This block hangs under the plastic top of a delivery robot and holds its lid latch. Datum: the claw's pivot; x forward, y left, z up.

- Body top: underside at z 39.5; M4 screws from above at x 0, y ±33 and ±82.
- Striker: a loop of 5 mm wire, 39 mm wide, drops in until its bar is at z 24. Heat and frost shift it 2.5 mm each way in x.
- Claw: 8 mm thick, turns 60° on a 6 mm pin; hook radius 34, tail 52 mm to the rear.
- Servo on the left, its output on the pivot: case 20 × 40.4, ears at y 18.9, holes at x ±5, z 14.65 and −34.85.
- M8 sensor at y −57, looking up; nuts 13 mm across flats.
- Room in x: 12.8 ahead, 30 behind.
- Striker pulled up with 160 N.
- 50 a year.

Claw, servo, striker and sensor all need their own cavity, in three directions. Printing in PA12 makes them in one piece and needs no tool for 50 a year.

The block is 26 mm deep, from 14 mm behind the pivot to 12 mm ahead. Wings 12 mm thick and 180 mm wide lie against the body's top. A pull on the lid lifts the claw's pin and presses the housing up against that top, so the screws, in M4 inserts, hardly feel it. The pin is held on the right only. At 160 N its edge pressure is about 11 MPa, which PA12 bears.

A 9.2 mm slot runs right through for the claw and its tail. The striker's pocket is 13 × 42 mm: the wire, its drift and 1.5 mm to spare each way, with a chamfered mouth. A hexagonal trap holds the sensor's upper nut, which nobody could reach with a spanner.

CAD program (build123d, mm):

```python
"""Lock housing. Hangs under the body's top; the origin is the claw's pivot."""

from build123d import *

BODY_T = 3.5
BODY_TOP = 530
LOCK_X = -191
LOCK_Z = 487
STRIKER_D = 5
STRIKER_Z = 511
LOCK_DRIFT = 2.5  # each way along X: from -20 to 60 C the polyethylene top moves 2.3 against the lid's aluminium spine
STRIKER_POCKET = (STRIKER_D + 2 * LOCK_DRIFT + 3, 42)
STRIKER_LEAD_IN = 1
LOCK_SCREW_Y = (33, 82)
CLAW_T = 8
CLAW_R = (27, 34)
CLAW_PIN = 6
SERVO_EARS, SERVO_EAR_Y = [(x, z) for x in (-5, 5) for z in (14.65, -34.85)], 18.9
LID_SENSOR = (8, 30)
LID_SENSOR_Y = -57
LOW = (Align.CENTER, Align.CENTER, Align.MIN)
TAPPING_PILOT = 2.3
LOCK_SCREWS = [(LOCK_X, side * y) for y in LOCK_SCREW_Y for side in (1, -1)]
INSERT_HOLE = (5, 10)
LOCK_TOP, LOCK_BAR = BODY_TOP - BODY_T - LOCK_Z, STRIKER_Z - LOCK_Z
LOCK_WING_T = 12
SENSOR_TRAP = (13.4, 4.3)

slot, wing, floor = CLAW_T + 1.2, LOCK_SCREW_Y[1] + 8, -33.5
with BuildPart() as housing:
    with BuildSketch(Plane.YZ.offset(-14)) as face:
        Polygon((SERVO_EAR_Y, -40), (SERVO_EAR_Y, 19), (24, 19), (24, LOCK_TOP - LOCK_WING_T), (wing, LOCK_TOP - LOCK_WING_T), (wing, LOCK_TOP), (-wing, LOCK_TOP),
                (-wing, LOCK_TOP - LOCK_WING_T), (-24, LOCK_TOP - LOCK_WING_T), (-20, -22), (-8, -40), align=None)
        fillet(face.vertices().filter_by_position(Axis.Y, -41, LOCK_TOP - 1), 1.5)
    extrude(amount=26)
    with Locations((0, 0, floor)):
        Box(60, slot, CLAW_R[1] + 1 - floor, align=LOW, mode=Mode.SUBTRACT)  # the claw swings here
    with BuildSketch(Plane.XY.offset(LOCK_BAR - STRIKER_D / 2 - 1)):  # the striker drops in here
        RectangleRounded(*STRIKER_POCKET, 4)
    extrude(amount=LOCK_TOP, mode=Mode.SUBTRACT)
    chamfer(housing.faces().sort_by(Axis.Z)[-1].inner_wires().edges(), STRIKER_LEAD_IN)
    with Locations((0, slot / 2 - 0.1, -10.1)):
        Box(21, 20, 41.4, align=(Align.CENTER, Align.MIN, Align.CENTER), mode=Mode.SUBTRACT)  # standard servo
    with Locations([Location((x, SERVO_EAR_Y, z), (90, 0, 0)) for x, z in SERVO_EARS]):
        Cylinder(TAPPING_PILOT / 2, 8, align=LOW, mode=Mode.SUBTRACT)
    with Locations(Rotation(90, 0, 0)):
        Cylinder(CLAW_PIN / 2 + 0.05, 30, align=LOW, mode=Mode.SUBTRACT)
    with BuildSketch(Plane.XY.offset(LOCK_TOP)):  # trap for the lid sensor's upper nut
        with Locations((0, LID_SENSOR_Y)):
            RegularPolygon(SENSOR_TRAP[0] / 2, 6, major_radius=False)
    extrude(amount=-SENSOR_TRAP[1], mode=Mode.SUBTRACT)
    with Locations((0, LID_SENSOR_Y, LOCK_TOP)):
        Hole(LID_SENSOR[0] / 2 + 0.15)
    with Locations([(0, y, LOCK_TOP) for _, y in LOCK_SCREWS]):
        Hole(INSERT_HOLE[0] / 2, INSERT_HOLE[1])

result = housing.part
```
